Heights and widths are from the midpoint between a hanging robot's two shoulder axes.

- Closes the front of the housing against dust and knocks; nothing electric lies behind it.
- Fits round a 12 mm plate reaching 197.7 mm to each side, 208 mm up and 107.7 mm down, with 45 degree lower corners that take off 78.7 mm each way.
- M5 threads in the middle of the plate's edge: at 10, 90 and 170 mm up on both sides; at -90, 0 and 90 mm underneath; at 174 mm to each side on top.
- A connector box, 155 mm wide, stands 58 mm out from the plate, from 90 mm up to the top. Its cables stay plugged in when the cover comes off.
- A ceiling plate above has a 2.5 mm rebate for the cover's top edge.
- Painted robot, indoor use; 150 a year.

At 150 a year a bent tray suits better than a moulding that needs a tool. It is 2 mm 5052, which bends without cracking at a 2 mm inside radius.

The tray is 400 mm wide, 320 mm high and 70 mm deep, so its face is level with the connector box and its legs cover the plate's edge. It leaves 0.3 mm round the sides and underneath for paint and the scatter of the bends. The eleven holes are 6.5 mm for M5 screws, for the same reason.

A notch 156 mm wide, open at the top, goes round the box with 0.5 mm to each side. The cover therefore pulls straight forward with all cables in place. The notch splits the top leg in two; both halves slip into the ceiling plate's rebate, with 0.5 mm over the sheet. Left bare, the gap beside and under the box would let dust in; it is almost 400 mm long. The box's designer is therefore asked for a strip of soft foam, 5 mm thick and 10 mm wide, stuck round the box's sides and underside, starting 1 mm behind its front edge. The back of the cover's face lies 2 mm behind that edge, so it squeezes the foam by 1 mm, and the strip stays on the box when the cover comes off.

The lower corners follow the plate's 45 degree cuts. The legs nearly meet at the corners and are left unwelded. Left open, they would let dust in: where the bends end, each of the six corners has a hole about 2 mm across, and a slit of about 0.5 mm runs on between the legs. After painting, each corner therefore gets a bead of sealant inside, from the face to 15 mm short of the legs' free edge. The slit's last 15 mm are filled and wiped flush, as the plate needs its room there.

CAD program (CadQuery, mm):

```python
"""Front cover, lying on its face: x across and y up from the midpoint between the shoulder axes, z from the outer face back to the plate."""

import math
import cadquery as cq

SLOT_Y = 30  # the plate's back from the robot's middle plane
BOTH = (-1, 1)

HOUSING_X, HOUSING_TOP, HOUSING_BOTTOM, HOUSING_CORNER = 200, 210, -110, 80
FRONT_Y = -100
SHEET, BEND_R = 2, 2
CORNER_GAP = 0.3  # sealed inside after painting: a bead to 15 from the legs' free edge, then flush
COVER_HOLE = 6.5
SEAM = 0.5
SIDE_SCREWS, BOTTOM_SCREWS, TOP_SCREWS = (10, 90, 170), (-90, 0, 90), (-174, 174)
FRONT_PLATE_T = 12
FRONT_PLATE_Y = -SLOT_Y - FRONT_PLATE_T / 2


def housing_outline(inset=0):
    """The covers' outline moved in by inset."""
    x, top, bottom = HOUSING_X - inset, HOUSING_TOP - inset, HOUSING_BOTTOM + inset
    corner = HOUSING_CORNER - inset * (2 - math.sqrt(2))
    return [(-x, top), (-x, bottom + corner), (corner - x, bottom), (x - corner, bottom), (x, bottom + corner), (x, top)]


PANEL_W = 155
PANEL_BOTTOM = 90
FRONT_DEPTH = -SLOT_Y - FRONT_Y


def tray_flanges(floor, notch):
    """Each flange of a tray: the ends of its bend, and how far its leg reaches past them to close the corners."""
    square, blunt = (BEND_R * math.tan(math.radians(turn / 2)) - CORNER_GAP for turn in (90, 45))
    reach = [square, blunt, blunt, blunt, blunt, square]
    corners = [cq.Vector(*p) for p in floor]
    flanges = [(corners[k], corners[k + 1], reach[k], reach[k + 1]) for k in range(5)]
    top = corners[0].y
    return flanges + [(corners[5], cq.Vector(notch, top), square, 0), (cq.Vector(-notch, top), corners[0], 0, square)]


def bend_up(body, flanges, depth):
    outer = BEND_R + SHEET
    s = math.sqrt(0.5)
    for start, end, before, after in flanges:
        way, length = (end - start).normalized(), (end - start).Length
        across = cq.Plane(origin=start, xDir=cq.Vector(way.y, -way.x, 0), normal=way * -1)
        bend = (
            cq.Workplane(across)
            .moveTo(0, 0)
            .threePointArc((outer * s, outer - outer * s), (outer, outer))
            .lineTo(BEND_R, outer)
            .threePointArc((BEND_R * s, outer - BEND_R * s), (0, SHEET))
            .close()
            .extrude(-length)
        )
        leg = (
            cq.Workplane(across)
            .workplane(offset=before)
            .moveTo((BEND_R + outer) / 2, (outer + depth) / 2)
            .rect(SHEET, depth - outer)
            .extrude(-(before + length + after))
        )
        body = body.union(bend).union(leg)
    return body


NOTCH_X = PANEL_W / 2 + SEAM
FRONT_FLOOR = housing_outline(BEND_R + SHEET)
FRONT_FLANGES = tray_flanges(FRONT_FLOOR, NOTCH_X)


def front_cover_face():
    """The flat face, notched round the connector box, so that it comes off with the connectors wired and plugged in."""
    half = [(NOTCH_X, FRONT_FLOOR[0][1]), (NOTCH_X, PANEL_BOTTOM - SEAM)]
    return FRONT_FLOOR + half + [(-x, y) for x, y in half[::-1]]


def cover_holes(z):
    """The cover screws' holes round the housing."""
    sides = (
        cq.Workplane("YZ", origin=(0, 0, z))
        .pushPoints([(y, 0) for y in SIDE_SCREWS])
        .circle(COVER_HOLE / 2)
        .extrude(HOUSING_X, both=True)
    )
    bottom = (
        cq.Workplane("XZ", origin=(0, HOUSING_BOTTOM, z))
        .pushPoints([(x, 0) for x in BOTTOM_SCREWS])
        .circle(COVER_HOLE / 2)
        .extrude(-SHEET)
    )
    top = (
        cq.Workplane("XZ", origin=(0, HOUSING_TOP, z))
        .pushPoints([(x, 0) for x in TOP_SCREWS])
        .circle(COVER_HOLE / 2)
        .extrude(SHEET)
    )
    return sides, bottom, top


cover = cq.Workplane("XY").polyline(front_cover_face()).close().extrude(SHEET)
cover = bend_up(cover, FRONT_FLANGES, FRONT_DEPTH)
for holes in cover_holes(FRONT_PLATE_Y - FRONT_Y):
    cover = cover.cut(holes)

result = cover
```
